A robot joint's brake locks the motor shaft by pushing a plunger into a toothed piece on it. That piece must slip under overload.

- It turns freely on a 25 mm shaft, pressed between two friction linings, 25.5 mm inside and 35 mm outside, by up to 155 N. Friction is 0.4 on each face.
- The plunger's nose is 4 mm across and moves radially. Its tip goes from radius 21.4, free, to 19.4, locked.
- The spring needs 3 ms for this stroke, and the shaft may still turn at up to 3,200 rpm.
- The linings wear on it, dry, in a closed housing.
- Three joints of each arm use it: 3,000 a year.

The plunger must drop fully between two teeth at 3,200 rpm, where a turn takes 18.8 ms. A 4 mm tooth and the 4 mm nose together block about 23° at radius 20. Four teeth leave 67°, or 3.5 ms, which is enough for the 3 ms stroke. Five would leave 2.6 ms. So it has four.

The linings slip at 2 × 0.4 × 155 × 15.1 mm = 1.9 N m, which puts about 90 N on a tooth. At 1.5 mm thick and 4 mm wide, its root sees some 70 MPa. The blow comes on top, so I use hard spring steel strip, cut by laser.

The tips lie at radius 21, 0.4 mm clear of the free plunger. The disc is 35.6 mm across and covers the linings; the bore is 25.3 mm. Roots are rounded to 1 mm.

The model, in FreeCAD:

```python
"""Arm brake star."""

import math
import FreeCAD as App
import Part
from FreeCAD import Vector

STAR_T, STAR_PLAY, STAR_CORNER, STAR_ROOT = 1.5, 0.3, 0.3, 1

# what sits on the rotor shaft of the large and medium joints
shaft_r = 12.5
star_r, star_teeth, tooth_w = 21, 4, 4
disc_od = 35

Z = Vector(0, 0, 1)


def flipped(p):
    return Vector(p.x, -p.y, p.z)


def round_edge(start, centre, end):
    """The short arc from start to end."""
    out = (start - centre) + (end - centre)
    middle = centre + out * ((start - centre).Length / out.Length)
    return Part.Arc(start, middle, end).toShape()


def brake_star_sketch():
    """So few teeth that at full speed the plunger has 3.5 ms between two, enough for its whole stroke."""
    rim = disc_od / 2 + 0.3
    half = tooth_w / 2
    pitch = 360 / star_teeth

    # One tooth along x: centres of its rounds, and where they touch the rim, the flank and the tip
    y = half + STAR_ROOT
    root = Vector(math.sqrt((rim + STAR_ROOT) ** 2 - y ** 2), y, 0)
    y = half - STAR_CORNER
    corner = Vector(math.sqrt((star_r - STAR_CORNER) ** 2 - y ** 2), y, 0)
    on_rim = root * (rim / (rim + STAR_ROOT))
    flank_in = Vector(root.x, half, 0)
    flank_out = Vector(corner.x, half, 0)
    on_tip = corner * (star_r / (star_r - STAR_CORNER))

    next_tooth = App.Rotation(Z, pitch).multVec(flipped(on_rim))
    between = App.Rotation(Z, pitch / 2).multVec(Vector(rim, 0, 0))
    tooth = [
        round_edge(flipped(on_rim), flipped(root), flipped(flank_in)),
        Part.LineSegment(flipped(flank_in), flipped(flank_out)).toShape(),
        round_edge(flipped(flank_out), flipped(corner), flipped(on_tip)),
        Part.Arc(flipped(on_tip), Vector(star_r, 0, 0), on_tip).toShape(),
        round_edge(on_tip, corner, flank_out),
        Part.LineSegment(flank_out, flank_in).toShape(),
        round_edge(flank_in, root, on_rim),
        Part.Arc(on_rim, between, next_tooth).toShape(),
    ]
    edges = [e.rotated(Vector(), Z, (i + 0.5) * pitch) for i in range(star_teeth) for e in tooth]
    return Part.Face(Part.Wire(edges))


star = brake_star_sketch().extrude(Vector(0, 0, STAR_T))
star = star.cut(Part.makeCylinder(shaft_r + STAR_PLAY / 2, STAR_T + 2, Vector(0, 0, -1)))

result = star
Part.show(result)
```
